- One of a pair of links that raise a crawler's arm: a nut on a lift screw pulls them, and their other ends hang on a fixed post.
- Pins of 8 mm at both ends, 72 mm apart. That distance sets the arm's angle.
- Datum: the arm's middle plane. The post and the nut both end 12.0 mm from it on each side, and the arm's inner wall stands at 18.5. A circlip on each pin also has to fit in that space.
- The pair carries 1260 N at the drive's peak, shared equally, mostly as a pull.
- As the arm rises, each link swings through about 6° against the arm and turns about 70° on the post.
- Greased at the nut, damp at the post. Between them each link slides through a 3 x 17 mm slot in a rubber wiper, and through a 4.4 x 19.8 mm slot in the plate that holds the wiper.
- Yearly need: 20.

Between the nut at 12.0 and the arm's wall at 18.5 there is room only for a flat link and a circlip. So the strut is a plain 3 mm strip of stainless 304. It runs from 12.1 to 15.1 and leaves 3.4 mm for the clip.

The outline is a slot shape 14 mm wide and 86 long, laser cut. The ends are round about the pins, so they keep the same clearance as the link swings. The laser also sets the distance of the two 8 mm holes; an error of 0.1 mm there shifts the arm by 0.2° at most. They are cut under size and then reamed, because their fit sets the arm's play. A reamer follows the hole it finds, so it doesn't mend the distance. Last, all edges are broken by 0.2 mm, so that they don't cut the wiper.

At the peak each strut carries 630 N. Beside a hole (14 - 8) x 3 = 18 mm² remain, which gives 35 MPa. The pin bears on 8 x 3 = 24 mm² with 26 MPa. Both are low for 304, so the thickness serves stiffness and pin wear more than strength.

The part in FreeCAD (millimetres):

```python
"""Strut. It lies flat, with the post's pin at the origin and the nut's at x = 72; z = 0 is its inner face, 12.1 from the arm's middle plane, and z points to the arm's wall."""

import FreeCAD as App
import Part
from FreeCAD import Vector

NZ = Vector(0, 0, -1)
STRUT_L = 72
STRUT_W = 14
STRUT_T = 3
STRUT_PIN_D = 8

STRUT_HOLES = [Vector(0, 0, STRUT_T), Vector(STRUT_L, 0, STRUT_T)]


def strut_outline():
    r = STRUT_W / 2
    return Part.Face(Part.Wire([
        Part.LineSegment(Vector(0, -r, 0), Vector(STRUT_L, -r, 0)).toShape(),
        Part.Arc(Vector(STRUT_L, -r, 0), Vector(STRUT_L + r, 0, 0), Vector(STRUT_L, r, 0)).toShape(),
        Part.LineSegment(Vector(STRUT_L, r, 0), Vector(0, r, 0)).toShape(),
        Part.Arc(Vector(0, r, 0), Vector(-r, 0, 0), Vector(0, -r, 0)).toShape(),
    ]))


strut = strut_outline().extrude(Vector(0, 0, STRUT_T))
for point in STRUT_HOLES:
    strut = strut.cut(Part.makeCylinder(STRUT_PIN_D / 2, STRUT_T, point, NZ))

result = strut
Part.show(result)
```
